- Raises and lowers a push rod that swings a toy musician's arms, one smooth stroke per turn.
- The rod ends in a flat-faced steel-sprung brass tappet, 15 mm across, straight above the shaft. Its face is 16.5 mm above the shaft's axis at mid-stroke.
- At the arm the rod works a crank of 13.5 mm, which should swing 10° each way.
- The cam sits on a brass hub with a knurled spigot, 9.08 mm in diameter and 6 mm long. A flat on the spigot, 4 mm from the axis, lies opposite the highest point.
- Force on the tappet: up to 8 N. Speed: 60 rpm, 2 million turns a year, no oil, quiet enough to sit beside a loudspeaker.
- Three per machine, so 180 a year.

A round disc set off-centre gives a flat tappet a pure sine stroke, with no jerk to hear, and it is the easiest cam to mill. Acetal runs dry and quietly against brass, so the cams are cut from 6 mm sheet, as thick as the spigot is long.

The crank needs 13.5 × sin 10° = 2.34 mm each way; the disc is set 2.4 mm off-centre. Its radius is the tappet's mid-height, 16.5 mm. The point of contact wanders 2.4 mm to each side, well inside the tappet's 7.5 mm radius.

The bore is 9 mm, 0.08 mm under the spigot, so the knurl bites when it is pressed in. Its flat, 4 mm from the axis, lets the cam go on only one way round and carries the torque. At the low side about 9.8 mm of material remain round the bore.

The model, in CadQuery:

```python
"""Arm cam."""

import math

import cadquery as cq

CAM_T = 6
CAM_BORE = 9
CAM_FLAT = 4
ARM_CAM_R = 16.5
ARM_THROW = 2.4


def cam_bore(t):
    """The bore's flat meets the one on the hub's spigot, opposite the cam's highest point."""
    r = CAM_BORE / 2
    half_flat = math.sqrt(r**2 - CAM_FLAT**2)
    return (
        cq.Workplane("XY")
        .moveTo(-CAM_FLAT, -half_flat)
        .threePointArc((r, 0), (-CAM_FLAT, half_flat))
        .close()
        .extrude(-t)
    )


radius = ARM_CAM_R
throw = ARM_THROW
t = CAM_T

result = (
    cq.Workplane("XY")
    .moveTo(throw, 0)
    .circle(radius)
    .extrude(-t)
    .cut(cam_bore(t))
)
```
